- Base of a small ball-collecting robot; one a year, used indoors.
- Datum: x from the middle line, y rearward from the frame's front face, z from the table.
- Wheels: 94 mm diameter, axle y 41, z 47, inner faces x ±128. Motor brackets stand from x ±122 outwards; their feet lie beneath, at z 12.
- Roller: 45 mm diameter on the same axle, with a 48 mm gear from x −108 to −118. Its motor's 36 mm pinion turns behind the gear, at y 80.5, z 40.7. A 100 mm ball on the table must touch it, up to 40 mm off the middle.
- M3 screws: bracket feet (±41, 24), (±61, 27), (±81, 24); nose skids (±114, −3); roller motor (−87, 67), (−87, 94); side rails (±139, 122), (±139, 182); ramp (±120, 192.5).
- Ball transfers at (±100, 176): seat z 12, 16 mm cup rising 4 mm, M3 screws 24 mm apart in x.
- Side walls begin at x ±147; rear limit y 200.
- Carries 80 N between axle and ball transfers.

One flat board has to join wheels, ball transfers and frame, so I rout it from 9 mm plywood. As a beam over the 135 mm from axle to transfers, 80 N in the middle gives 80 × 135 / 4 = 2700 N·mm. On a 240 × 9 mm section that is 0.8 MPa. Thickness is limited by the roller's drive: the gear reaches down to z 23 and the motor's pinion to z 22.7. 9 mm leaves 1.7 mm, while 12 mm would foul both.

A ball touching the roller has its centre at y −31 and is 41 mm in radius at the board's top face. The front edge is therefore hollowed back to y 17, which clears it by 8 mm. Only the two outer noses run forward to y −8, for the skids.

Beside the wheels the board narrows to x ±120, 2 mm inside the brackets, and widens again 4 mm behind the tyres. All screw holes are 3.4 mm; the transfers' cups get 16.5 mm holes.

CAD program (build123d, mm):

```python
"""Floor. Its underside is at z = 0 here, which is z 12 from the table; x and y are the robot's."""

from build123d import *

STEEL = 1
GAUGE = 7
CLEAR = 3.4
SIDES = (-1, 1)  # right, left
WIDTH = 300
DEPTH = 200
FLOOR_T = 9
POST_X = 115  # hole line of the front posts
POST_OUT = POST_X + GAUGE
PANE = 3
WALL_X = WIDTH / 2 - PANE
REAR_Y = DEPTH - STEEL
SIDE_RAIL_X = WALL_X - STEEL
SIDE_RAIL_BOLTS = (122, 182)
NOSE_X, NOSE_Y, SILL_Y = POST_OUT - 2, -8, 17
RAMP_BOLTS = [(s * 120, 192.5) for s in SIDES]
SKID_AT = (114, -3)
CASTOR_X = 100
CASTOR_Y = 176
CASTOR_BOLTS = 24
CASTOR_HOLE = 16.5
AXLE_Y = 41
TYRE_D = 94
AXLE_Z = TYRE_D / 2
ARCH_R = AXLE_Z + 4
CLAMP_X, CLAMP_Y, CLAMP_SPAN = 61, 24, 40
CLAMP_HOLES = [(-CLAMP_SPAN / 2, 0), (0, 3), (CLAMP_SPAN / 2, 0)]
FOOT_BOLTS = [*((CLAMP_X + x, CLAMP_Y + y) for x, y in CLAMP_HOLES), SKID_AT]
ROLLER_PINION, ROLLER_GEAR, MOTOR_PINION, ROD_GEAR = (1, 34), (1, 46), (0.8, 18), (0.8, 56)
ROLLER_CENTRES, ROD_CENTRES = (a[0] * (a[1] + b[1]) / 2 for a, b in ((ROLLER_PINION, ROLLER_GEAR), (MOTOR_PINION, ROD_GEAR)))
PLANET_X, PLANET_DROP = -101, 9  # the roller motor's face, and the motor's angle below the axle
PLANET_WAY = Vector(0, 1, 0).rotate(Axis.X, -PLANET_DROP)
PLANET_AT = Vector(PLANET_X, AXLE_Y, AXLE_Z) + PLANET_WAY * ROLLER_CENTRES
PLANET_FOOT, PLANET_FOOT_W = 20, 37
PLANET_BOLTS = [(PLANET_X + PLANET_FOOT - 6, PLANET_AT.Y + k * (PLANET_FOOT_W / 2 - 5)) for k in SIDES]
Z = Vector(0, 0, 1)


def holes(points, d, plane=Plane.XY):
    with BuildSketch(plane) as sketch:
        with Locations(*points):
            Circle(d / 2)
    return sketch.sketch


def outline(points, plane=Plane.XY):
    """A polygon; a third number rounds that corner."""
    with BuildSketch(plane) as sketch:
        Polygon(*[p[:2] for p in points], align=None)
        for x, y, radius in (p for p in points if len(p) > 2):
            fillet(sketch.vertices().sort_by_distance((x, y, 0))[0], radius)
    return sketch.sketch


def both_halves(points):
    return [*points, *[(-p[0], *p[1:]) for p in reversed(points) if p[0]]]


CASTOR_HOLES = [(s * CASTOR_X + k * CASTOR_BOLTS / 2, CASTOR_Y) for s in SIDES for k in SIDES]
FLOOR_HOLES = [*CASTOR_HOLES, *RAMP_BOLTS, *PLANET_BOLTS, *((s * x, y) for s in SIDES for x, y in [*FOOT_BOLTS, *((SIDE_RAIL_X - GAUGE, y) for y in SIDE_RAIL_BOLTS)])]


def floor_outline():
    return outline(both_halves([(72, SILL_Y, 80), (106, NOSE_Y, 6), (NOSE_X, NOSE_Y), (NOSE_X, AXLE_Y + ARCH_R, 4), (WALL_X, AXLE_Y + ARCH_R), (WALL_X, REAR_Y)]))


with BuildPart() as part:
    extrude(floor_outline(), FLOOR_T, dir=Z)
    extrude(holes(FLOOR_HOLES, CLEAR), FLOOR_T, mode=Mode.SUBTRACT)
    extrude(holes([(s * CASTOR_X, CASTOR_Y) for s in SIDES], CASTOR_HOLE), FLOOR_T, mode=Mode.SUBTRACT)

result = part.part
```
